**Ground anchor for a light water gate**

- Two of these hold the gate's frame upright in soft mud. One person pushes them in by hand and pulls them out after the season.
- Each passes down a vertical hollow leg of the frame, 266 mm long and 16 mm at its narrowest. Datum: the leg's top rim, where the mouth is 23.6 mm across. The anchor must stop there and hold the frame down.
- Water pushes the frame sideways with 31 N, shared by two anchors, 62 mm above the leg's lower end. Count on no support from the top 300 mm of mud.
- The point may reach up to 950 mm below the leg.
- Always wet, for years.
- 6,000 a year.

The anchor is a long bar with a stop and a handle, and one bent rod gives all three. Mild steel rod of 8 mm slides easily through the 16 mm leg. Each takes 15.5 N, with a lever of 62 + 300 mm before the mud holds: 5.6 N m on 50 mm³, or 112 MPa, about half of yield.

The straight shank ends 861 mm below the leg, well past the soft layer. At the top the rod swings 60° to one side and then back round through 295°, so the eye is centred over the shank and the push goes straight down. The eye is 36 mm outside, too big for the leg's mouth, so it rests there and holds the frame down. Its 20 mm opening takes a finger or a hook for pulling out.

The ends are chamfered by 2.5 mm, which makes the point. Galvanising after bending covers the whole rod against the wet.

The model, in CadQuery:

```python
"""Stake: z = 0 is its point, and the leg's top rim lies at FRAME_TOP, 1127 mm above it."""

from math import cos, radians, sin, sqrt
import cadquery as cq

HEIGHT = 1500
TEE_ARM = 43
TEE_MOUTH = 22.4
RISE = 180
POST_FREE, HEAD_H, ANTENNA_H = 144, 64, 165
STAKE_DEEP = HEIGHT - ANTENNA_H - HEAD_H - POST_FREE - RISE - 2 * TEE_ARM  # in the mud under the frame
BOTTOM_Z = STAKE_DEEP + TEE_ARM
CROSSBAR_Z = BOTTOM_Z + RISE
FRAME_TOP = CROSSBAR_Z + TEE_ARM
STAKE_D, EYE_R, EYE_NECK, EYE_TURN, STAKE_POINT = 8, 14, 60, 295, 2.5
EYE_Z = FRAME_TOP + sqrt((EYE_R + STAKE_D / 2) ** 2 - (TEE_MOUTH / 2 + 0.3) ** 2) + 0.35  # the eye rests in the leg's mouth
STAKE_SHANK = EYE_Z - 2 * EYE_R * sin(radians(EYE_NECK))

neck_end = (EYE_R * cos(radians(EYE_NECK)), EYE_Z - EYE_R * sin(radians(EYE_NECK)))
eye_end = (
    EYE_R * cos(radians(EYE_TURN - EYE_NECK)),
    EYE_Z + EYE_R * sin(radians(EYE_TURN - EYE_NECK)),
)

path = (
    cq.Workplane("XZ")
    .moveTo(0, 0)
    .lineTo(0, STAKE_SHANK)
    .tangentArcPoint(neck_end, relative=False)
    .threePointArc((0, EYE_Z + EYE_R), eye_end)
    .wire()
)

stake = (
    cq.Workplane("XY")
    .circle(STAKE_D / 2)
    .sweep(path)
    .faces("%PLANE")
    .edges()
    .chamfer(STAKE_POINT)
)

result = stake
```
